- Clamps the floor of a soft inner socket to a metal anchor, so that an artificial leg hangs on the limb through it: about 65 N at rest, more in swing.
- Datum: the upper face of the inner socket's floor, on the axis.
- The floor is 1.4 mm of soft polyethylene with a 20.5 mm hole, flat for at least 55 mm across.
- Under it lies the anchor, 5.5 mm thick, threaded M20 × 1 right through. Nothing may stand out below it, at 6.9 mm under the datum.
- The joint must hold suction. A 24 × 2 O-ring is available.
- The end of the limb rests just above, so the top must be low and without sharp edges.
- Sweat; taken out by a clinic with a pin spanner.
- 150 a year.

Soft polyethylene creeps under a small washer, so the load needs a wide head: 50 mm, almost the whole flat floor. It is 3 mm thick over the middle 31 mm and slopes to 0.8 mm at the rim, which keeps it low under the limb.

The stem is 6.5 mm long, 0.4 mm short of the anchor's underside. Its first 1.4 mm is necked to 18.4 mm where it passes the floor, and the other 5.1 mm carries the M20 × 1 thread.

The O-ring lies under the head in a groove 2.7 wide and 1.5 deep. It is squeezed by 0.5 mm on the floor, outside the 20.5 mm hole. Two blind 3 mm holes, 12 mm apart, take the spanner. They lie over the stem, so they do not break through.

Left as turned and drilled, the rim's upper corner and the mouths of the two spanner holes would be sharp, right under the limb. So that corner is rounded to a radius of 0.5 mm, which the 0.8 mm rim has room for, and the holes are countersunk to 4 mm across. That takes 0.5 mm of their depth and leaves 2.5 mm to guide the spanner's pins.

The piece is round, so it is turned from 6061-T6 bar and drilled, then anodised against sweat.

The model, in OpenSCAD:

```openscad
// Socket plug.

$fn = 180;

LINER_WALL = 1.4;
ANCHOR_BORE = 20;

// it clamps the inner socket's floor to the anchor; radius, size and depth of its spanner holes
PLUG_D = 50;
PLUG_T = 3;
PLUG_FLAT_D = 31;
PLUG_EDGE = 0.8;
PLUG_STEM = 6.5;
PLUG_KEY = [6, 3, 3];

// the O-ring under its head keeps the suction
PLUG_RING = [24, 2];
PLUG_GROOVE = [2.7, 1.5];

// the limb rests on the top: radius of the rim's upper corner, and the spanner holes' countersink
PLUG_ROUND = 0.5;
PLUG_KEY_MOUTH = 4;

PLUG_CHAMFER = 0.6;  // at the stem's foot
PLUG_NECK = 0.8;     // depth of the undercut below the head
eps = 0.01;

// The rim's upper corner: an arc from the upright edge to the sloping top
slope = atan2(PLUG_D / 2 - PLUG_FLAT_D / 2, PLUG_T - PLUG_EDGE);
round_r = PLUG_D / 2 - PLUG_ROUND;
round_z = PLUG_EDGE - PLUG_ROUND * tan(slope / 2);
round_steps = 16;

PLUG_OUTLINE = concat(
    [
        [0, -PLUG_STEM],
        [ANCHOR_BORE / 2 - PLUG_CHAMFER, -PLUG_STEM],
        [ANCHOR_BORE / 2, -PLUG_STEM + PLUG_CHAMFER],
        [ANCHOR_BORE / 2, -LINER_WALL],
        [ANCHOR_BORE / 2 - PLUG_NECK, -LINER_WALL],
        [ANCHOR_BORE / 2 - PLUG_NECK, 0],
        [PLUG_D / 2, 0]
    ],
    [for (i = [0 : round_steps])
        let (a = slope * i / round_steps)
        [round_r + PLUG_ROUND * cos(a), round_z + PLUG_ROUND * sin(a)]],
    [
        [PLUG_FLAT_D / 2, PLUG_T],
        [0, PLUG_T]
    ]
);

PLUG_RING_R = (PLUG_RING[0] + PLUG_RING[1]) / 2;

// Cutters go down from z = 0
module hole(d, depth) {
    translate([0, 0, -depth])
        cylinder(d = d, h = depth + eps);
}

module funnel(d, depth) {
    translate([0, 0, -depth])
        cylinder(r1 = d / 2 - depth, r2 = d / 2 + eps, h = depth + eps);
}

module ring_groove(wide, deep) {
    rotate_extrude()
        translate([PLUG_RING_R - wide / 2, -eps])
            square([wide, deep + eps]);
}

module plug() {
    difference() {
        rotate_extrude()
            polygon(PLUG_OUTLINE);

        ring_groove(PLUG_GROOVE[0], PLUG_GROOVE[1]);

        for (way = [-1, 1])
            translate([way * PLUG_KEY[0], 0, PLUG_T]) {
                hole(PLUG_KEY[1], PLUG_KEY[2]);
                funnel(PLUG_KEY_MOUTH, (PLUG_KEY_MOUTH - PLUG_KEY[1]) / 2);
            }
    }
}

plug();
```
